- Insulates the copper wires from the steel in one slot of a motor's stator. Eighteen a motor, 360,000 a year.
- Slot, measured from the motor's axis: starts at 34.5 mm, where it is 7.9 mm wide; each flank opens by 10 degrees; the bottom is round, 5.25 mm radius about a centre at 42.3 mm. Area about 115 mm².
- Core: 90 mm long, with sharp stamped edges at both ends.
- Coils: 0.71 mm enamelled wire, drawn in from the slot's mouth. They start to bend over 5 mm beyond the core.
- A separate wedge closes the mouth afterwards, inside the liner's flanks.
- 460 V supply, 2,000 V test; insulation class F, 155 °C; dipped in varnish.

Every tenth of a millimetre here is taken from the copper. Aramid paper stands 155 °C and the varnish, and is tough enough at 0.25 mm for wires to be dragged over it. The test puts 2,000 / 0.25 = 8 kV/mm on it, well below what such paper holds. It takes about 8 mm² of the slot, or 7 %; double the thickness would take 14 %.

The liner is a plain rectangle cut with a steel-rule die and folded hot over a form to the slot's round bottom. One section runs from end to end, so either end can go in first. Nothing on it stops against the core, though: it must be centred lengthwise, and stay so while the coils are drawn in. A slip of 2 mm leaves only 1 mm standing out at one end, and brings the other to where the coils bend.

It is 96 mm long. The 3 mm that stand out at each end keep the wires off the core's sharp edges, and stop short of where the coils bend.

The flanks end 0.1 mm short of the slot's lips, and the mouth stays open for the wires. The wedge then overlaps the flanks from inside.

The part in CadQuery (millimetres):

```python
"""Slot liner."""

from math import cos, radians, sin, tan
import cadquery as cq

CORE_L = 90
SLOTS = 18
TOOTH_W = 4.2
SLOT_LIP = 34.5
SLOT_CENTRE = 42.3
SLOT_R = SLOT_CENTRE * sin(radians(180 / SLOTS)) - TOOTH_W / 2
LINER_T = 0.25
CUFF = 3


def flank(inset, r):
    """Half the width of a slot at radius r, less inset."""
    lean = radians(180 / SLOTS)
    return (SLOT_R - inset) / cos(lean) - (SLOT_CENTRE - r) * tan(lean)


def slot(inset, start):
    """A stator slot along +x, from start to its round bottom, between teeth of even width."""
    r, lean = SLOT_R - inset, radians(180 / SLOTS)
    near, touch = flank(inset, start), SLOT_CENTRE - r * sin(lean)
    return (
        cq.Workplane("XY")
        .moveTo(touch, r * cos(lean))
        .lineTo(start, near)
        .lineTo(start, -near)
        .lineTo(touch, -r * cos(lean))
        .threePointArc((SLOT_CENTRE + r, 0), (touch, r * cos(lean)))
        .close()
    )


liner = (
    slot(0, SLOT_LIP + 0.1)
    .extrude(CORE_L / 2 + CUFF, both=True)
    .cut(slot(LINER_T, SLOT_LIP).extrude(CORE_L / 2 + CUFF, both=True))
)

result = liner
```
